This shaft turns at 3,000 rpm in a rotary table and drives two planets on opposite 0.7 mm throws. Zero is midway between the planets, plus toward the output.

- Planet bearings: bore 30, at 0.5 to 16.5 on each side.
- Front bearing: bore 25, at 17.5 to 29.5, behind a 1 mm washer; its inner ring comes off endwise.
- Rear bearing: bore 25, at −37.5 to −22.5, behind a 6 mm spacer; it locates the shaft.
- Oil seal: 25 mm lip, at −46.5 to −39.5.
- Motor shaft: plain, 19 k6, its tip at −27.5. A clamp ring, bore 24, grips at −62.5 to −48.5.

Both 25 mm bearings are already in their seats when the shaft slides into them. The front planet bearing carries 3.5 kN rated, 7.9 kN peak and about 14 kN in an emergency stop. Motor torque reaches 14 N m. No oil may reach the motor. 300 a year.

The journals need hard, ground surfaces, while the end under the clamp must flex. 16MnCr5 allows both: turned about three axes, slit, case hardened except for the sleeve, then ground about the same three. Centre holes 0.7 mm apart would run into one another, so a fixture offsets the shaft for each eccentric.

A 1 mm collar, 36 mm across, parts the two planet bearings. The eccentrics are 30.01 mm, a light press, and end 0.1 mm short of the bearings, so washer and spacer bear on the rings and not on the shaft. The journals are drawn at 24.996 mm, for bores of 25.000 mm. A standard bearing's bore may be as small as 24.990 mm, so each journal is ground 0.004 mm under the measured bore of its own bearing, and then slides in; a circlip groove outside each holds the stack.

The motor's bore is 19.02 mm and blind, 39 mm deep, so it ends 3 mm beyond the shaft's tip and oil has no way through. The sleeve has a 2.5 mm wall and a 2 mm slit right across, 15 mm long. The slit stops behind the seal's track, which stays a whole cylinder.

The part in FreeCAD (millimetres):

```python
"""Eccentric shaft."""

import FreeCAD as App
import Part
from FreeCAD import Vector

SMALL_EDGE = 0.3
EDGE = 0.5
ROOT_R, UNDERCUT = 0.5, 0.2  # at the foot of a hardened or loaded shoulder
SLIP = 0.02  # a spigot is this much under its bore
PRESS = 0.01
THROW = 0.7
JOURNAL_PLAY = 0.004  # of the shaft in its two bearings
PLANET_W = 12
PLANET_GAP = 5
ECCENTRIC_BEARING = (30, 62, 16, 37.5)  # NU206 E
FRONT_BEARING = (25, 47, 12, 30.5)  # NU1005, which floats
REAR_BEARING = (25, 52, 15, 33.6)  # 6205, which locates the shaft
JOURNAL_D, ECCENTRIC_D, COLLAR_D = FRONT_BEARING[0], ECCENTRIC_BEARING[0], 36
COLLAR_W = PLANET_GAP + PLANET_W - ECCENTRIC_BEARING[2]  # each bearing stands in the middle of its planet
SHAFT_FRONT, SHAFT_BACK, SHAFT_BORE_L = 32.5, -63.5, 39
SLEEVE_D, SLEEVE_L, SLEEVE_RAMP = 24, 15, 1.5
SLIT_W, SLIT_AT = 2, 20
CLIP_GROOVE_D = 23.9
CLIP_GROOVE_W = 1.3
WASHER_T = 1
DISTANCE_L = 6
SHAFT_PLAY = 0.1
MOTOR_SHAFT_D = 19
ECCENTRIC_END = COLLAR_W / 2 + ECCENTRIC_BEARING[2]
SHOULDER = ECCENTRIC_END - SHAFT_PLAY
FRONT_CLIP = ECCENTRIC_END + WASHER_T + FRONT_BEARING[2]
REAR_CLIP = -ECCENTRIC_END - DISTANCE_L - REAR_BEARING[2]
CLIP_GROOVES = (FRONT_CLIP, REAR_CLIP - CLIP_GROOVE_W)
UNDERCUTS = (SHOULDER + ROOT_R, -SHOULDER - ROOT_R)
SLEEVE_END = SHAFT_BACK + SLEEVE_L
ROOT = "root"
JOURNAL = JOURNAL_D - JOURNAL_PLAY
SHAFT_NOSE = [(JOURNAL, SHAFT_FRONT, EDGE), (JOURNAL, SHOULDER)]
SHAFT_TAIL = [(JOURNAL, -SHOULDER), (JOURNAL, SLEEVE_END + SLEEVE_RAMP), (SLEEVE_D - SLIP, SLEEVE_END), (SLEEVE_D - SLIP, SHAFT_BACK, EDGE)]
SLEEVE_BORE = MOTOR_SHAFT_D + SLIP  # F7, 19.020 to 19.041, so that the motor's k6 shaft, 19.015 at most, slides in
SHAFT_IN = [(0, SHAFT_FRONT), (0, SHAFT_BACK + SHAFT_BORE_L), (SLEEVE_BORE, SHAFT_BACK + SHAFT_BORE_L, ROOT), (SLEEVE_BORE, SHAFT_BACK, EDGE)]


def half_section(outside, bore):
    """The face that a turned piece is revolved from."""
    corners = [*bore, *reversed(outside)]
    points = [Vector(d / 2, 0, z) for d, z, *_ in corners]
    edges = []
    first = last = points[0]
    for i, (_, _, *edge) in enumerate(corners[1:], 1):
        corner = points[i]
        if not edge:
            edges.append(Part.LineSegment(last, corner).toShape())
            last = corner
            continue
        size = ROOT_R if edge == [ROOT] else edge[0]
        back = (points[i - 1] - corner).normalize() * size
        ahead = (points[(i + 1) % len(points)] - corner).normalize() * size
        start, end = corner + back, corner + ahead
        edges.append(Part.LineSegment(last, start).toShape())
        if edge == [ROOT]:
            centre = corner + back + ahead
            middle = centre + (corner - centre).normalize() * size
            edges.append(Part.Arc(start, middle, end).toShape())
        else:
            edges.append(Part.LineSegment(start, end).toShape())
        last = end
    edges.append(Part.LineSegment(last, first).toShape())
    return Part.Face(Part.Wire(edges))


def annulus(outside, bore, z, width):
    ring = Part.makeCylinder(outside / 2, width, Vector(0, 0, z))
    return ring.cut(Part.makeCylinder(bore / 2, width, Vector(0, 0, z)))


def eccentric_edges(shape, height):
    """The eccentrics' circles at this height, in front and behind."""
    return [
        e for e in shape.Edges
        if isinstance(e.Curve, Part.Circle)
        and abs(e.Curve.Radius - (ECCENTRIC_D + PRESS) / 2) < 1e-4
        and abs(abs(e.Curve.Center.z) - height) < 1e-4
    ]


shaft = half_section(SHAFT_NOSE + SHAFT_TAIL, SHAFT_IN).revolve(Vector(0, 0, 0), Vector(0, 0, 1), 360)
shaft = shaft.removeSplitter()
for z in UNDERCUTS:
    shaft = shaft.cut(Part.makeTorus(JOURNAL_D / 2 - UNDERCUT + ROOT_R, ROOT_R, Vector(0, 0, z)))

eccentrics = Part.makeCylinder(COLLAR_D / 2, COLLAR_W, Vector(0, 0, -COLLAR_W / 2))
for way in (1, -1):
    eccentrics = eccentrics.fuse(
        Part.makeCylinder((ECCENTRIC_D + PRESS) / 2, SHOULDER, Vector(way * THROW, 0, 0), Vector(0, 0, way))
    )
eccentrics = eccentrics.removeSplitter()
eccentrics = eccentrics.makeChamfer(SMALL_EDGE, eccentric_edges(eccentrics, SHOULDER))
eccentrics = eccentrics.makeFillet(ROOT_R, eccentric_edges(eccentrics, COLLAR_W / 2))
shaft = shaft.fuse(eccentrics).removeSplitter()

for z in CLIP_GROOVES:
    shaft = shaft.cut(annulus(COLLAR_D, CLIP_GROOVE_D, z, CLIP_GROOVE_W))

slit = Part.makeBox(COLLAR_D, SLIT_W, SLEEVE_L, Vector(-COLLAR_D / 2, -SLIT_W / 2, SHAFT_BACK))
slit.rotate(Vector(0, 0, 0), Vector(0, 0, 1), SLIT_AT)
shaft = shaft.cut(slit)

result = shaft.removeSplitter()
Part.show(result)
```
